Parents open this door under a toy to charge the cell; a child without a screwdriver must not. 60,000 a year. Measure from the M2 screw's axis at the underside: x across, y rear, z up into the toy, mm. The recess is 1.4 deep, x ±28.7, y −28.8 to −3, with a tongue x ±3.6 running back to y 3. In its front edge, at x ±16, are two slots 7.4 wide. They are open below to y −30.2, then run on above the 1.6 skin, up to z 4.2, as far as y −33. Inside lies a 19 g cell, 14.4 by 52, along x at y −19.8, z 9.3. Its plugs, 6.6 wide, hang at y −8.3 with their underside at z 12.5. Their lead needs a lane along the rear wall at y −4.4. The toy gets dropped.

One screw has to hold a door 57 mm wide, so the front edge hooks in and the screw closes the rear. The door is an ABS moulding, 1.4 mm thick to lie flush, with 0.2 mm of play all round.

Two hooks, 7 wide and 1.3 thick, reach 2.2 mm over the floor's skin. The front edge is bevelled between them, so the door can swing in about the hooks.

The inside does the rest. Two ribs stand 0.5 mm behind the cell and keep it in its corner in a fall. A taller middle rib ends 0.2 mm under the plugs and keeps them up in their place. All three stop 3.6 mm short of the rear wall, which leaves the lane for the lead. The screw passes a 2.4 mm hole in the tongue.

The part in CadQuery (millimetres):

```python
"""Battery door, drawn where it sits in the toy: the brief's datum, the screw's axis at the underside, lies at (0, -10.6, 8.2)."""

import math
import cadquery as cq

WALL = 1.6
DRAFT = 0.7
CLEAR = 2.4
FLOOR_Z = 8.2
BAY_X, BAY_Y, BAY_TOP, HOOK_X, HOOK_W = 27.5, (-38, -15), 25, 16, 7
DOOR_SCREW_Y = -10.6
CELL_D = 14.4
SOCKET_SIZE = (6.6, 4.2, 15)
GAP = 0.2


def rib(x, width, y0, y1, root, tip):
    """An upright rib centred on x, from the level root to the level tip, with draft."""
    height = tip - root
    inset = height * math.tan(math.radians(DRAFT))
    return (
        cq.Workplane("XY", origin=(x, (y0 + y1) / 2, root))
        .rect(width, y1 - y0)
        .workplane(offset=height)
        .rect(width - 2 * inset, y1 - y0 - 2 * inset)
        .loft(ruled=True)
    )


top, front, ledge, behind = FLOOR_Z + WALL - 0.2, BAY_Y[0] - 1.2, FLOOR_Z + WALL + 0.05, BAY_Y[0] + CELL_D + 0.9
back, tab_end = BAY_Y[1] + 1.4 - GAP, DOOR_SCREW_Y + 3 - GAP
hook = [(front, FLOOR_Z), (front - 1.4, ledge), (front - 3.8, ledge), (front - 3.8, ledge + 1.3), (front + 1.6, ledge + 1.3),
        (front + 1.7, FLOOR_Z)]

plate = (
    cq.Workplane("XY", origin=(0, front, FLOOR_Z))
    .box(2 * (BAY_X + 1.2 - GAP), back - front, top - FLOOR_Z, centered=(True, False, False))
    .edges("|Z")
    .fillet(1.5 - GAP)
)
screw_tab = (
    cq.Workplane("XY", origin=(0, BAY_Y[1], FLOOR_Z))
    .box(2 * (3.6 - GAP), tab_end - BAY_Y[1], top - FLOOR_Z, centered=(True, False, False))
    .edges("|Z and >Y")
    .fillet(2.5 - GAP)
)
door = plate.union(screw_tab)

# lets it swing about its hooks
swing = (
    cq.Workplane("YZ")
    .polyline([(front, top), (front + 1.1, FLOOR_Z), (front, FLOOR_Z)])
    .close()
    .extrude(60, both=True)
)
door = door.cut(swing)

left_hook = cq.Workplane("YZ", origin=(HOOK_X - HOOK_W / 2, 0, 0)).polyline(hook).close().extrude(HOOK_W)
door = door.union(left_hook).union(left_hook.mirror("YZ"))

screw_hole = cq.Workplane("XY", origin=(0, DOOR_SCREW_Y, FLOOR_Z)).circle(CLEAR / 2).extrude(top - FLOOR_Z)
door = door.cut(screw_hole)

# These keep the cell in its corner and the plugs up in their place, and leave a lane for the lead
for x in (-10.8, 10.8):
    door = door.union(rib(x, 1.6, behind, BAY_Y[1] - 3.6, FLOOR_Z + 1, FLOOR_Z + 8))
door = door.union(rib(0, 1.6, behind, BAY_Y[1] - 3.6, FLOOR_Z + 1, BAY_TOP - SOCKET_SIZE[1] - 0.3))

result = door
```
